Please close the open end of a positioner's bed, behind the headstock, so that grinding dust and hands stay out.

The bed ends in two box beams, each 100 mm wide and 200 mm high with 15 mm corner radii. Their middles are 310 mm either side of the centreline and 145 mm above the floor. Each beam has a welded cap, flush with the end, with two M6 threads 50 mm above and below the beam's middle. The opening between the beams is 520 mm wide. The frame is welded, and straightened to within 2 mm.

A foot lug is welded under each beam, its top against the beam's underside, 45 mm above the floor. It reaches 10 mm past the bed's end, and runs from 297 to 462 mm off the centreline.

The plate carries no load beyond a knock from a boot. It must stay inside the beams' outline, as people walk past, and it must come off with hand tools. 60 a year.

A flat plate does this without a bend. It is laser-cut from 3 mm DC01 and powder-coated, and at about 3.3 kg one person can hold it while screwing it on.

The outline is 714 × 197 mm with 15 mm corners. Its sides and its lower edge lie 3 mm inside the outer edges of the two beams. It covers the opening, but for the lowest 3 mm, and nearly all of both caps. Below it, 48 mm is open down to the floor, against 45 mm under the beams, so a hand can still reach in from underneath. No plate inside the beams' outline can prevent that; it takes a floor between the beams. At the full 720 × 200 mm, an edge could stand up to 2 mm proud of a beam on a frame that is 2 mm out, where people walk past. The plate is screwed on midway between the beams' outer faces, with its top level with the lower beam's. On such a frame its sides are then still 2 mm inside the beams' outline, and its lower edge 1 mm.

A step 10 mm high is cut out of each lower corner, from 285 mm off the centreline to the outer edge. Without it the lower edge would lie only 1 to 3 mm above the two foot lugs, and foul their weld if that runs across the beam's end. With it, at least 11 mm above the lugs is free. The caps still close the beams there.

Four 11 mm holes match the M6 threads in the caps, at 310 mm either side and 50 mm above and below the beams' middle, with an 18 mm washer under each screw head. Holes of 6.6 mm would leave a screw only 0.3 mm each way, while the welded frame may be 2 mm out, so they could miss the threads. With the plate's top level with the lower beam's, a thread in the other beam can lie 2 mm too high and 1 mm to the side, which is 2.2 mm off. An 11 mm hole leaves a screw 2.5 mm each way. The plate lies on 97 mm of cap at each end, so only the 520 mm between the beams is unsupported. Four button-head screws free it.

CAD program (FreeCAD, mm):

```python
"""Bed end plate."""

import FreeCAD as App
import Part
from FreeCAD import Vector

SCREW_HOLE_D = 11  # for M6 with 18 mm washers: the welded frame may be 2 out
SIDES = (-1, 1)

BEAM_W, BEAM_H, BEAM_R, BEAM_Y, BEAM_Z = 100, 200, 15, 310, 145
BEAM_OUT = BEAM_Y + BEAM_W / 2
INSET = 3  # sides and lower edge lie that far inside the beams' outline
STEP_Y, STEP_H = 285, 10  # the lower corners are cut out from here outward, clear of the foot lugs and their weld
PLATE_LOW = BEAM_Z - BEAM_H / 2 + INSET
CAP_HOLES = [(0, -50), (0, 50)]
END_T = 3
CAP_SCREWS = [(s * BEAM_Y, BEAM_Z + z) for s in SIDES for _, z in CAP_HOLES]


def make_bed_end_plate():
    """Closes the bed behind the headstock. Drawn lying flat: y is the height above the floor, and z points out of the bed's end."""
    half_w = BEAM_OUT - INSET
    plate = Part.makeBox(2 * half_w, BEAM_H - INSET - STEP_H, END_T, Vector(-half_w, PLATE_LOW + STEP_H, 0))
    corners = [e for e in plate.Edges if e.BoundBox.ZLength > END_T / 2]
    plate = plate.makeFillet(BEAM_R, corners)
    tongue = Part.makeBox(2 * STEP_Y, 2 * STEP_H, END_T, Vector(-STEP_Y, PLATE_LOW, 0))  # reaches down between the foot lugs
    plate = plate.fuse(tongue).removeSplitter()
    holes = [Part.makeCylinder(SCREW_HOLE_D / 2, END_T + 2, Vector(x, y, -1)) for x, y in CAP_SCREWS]
    return plate.cut(holes)


result = make_bed_end_plate()
Part.show(result)
```
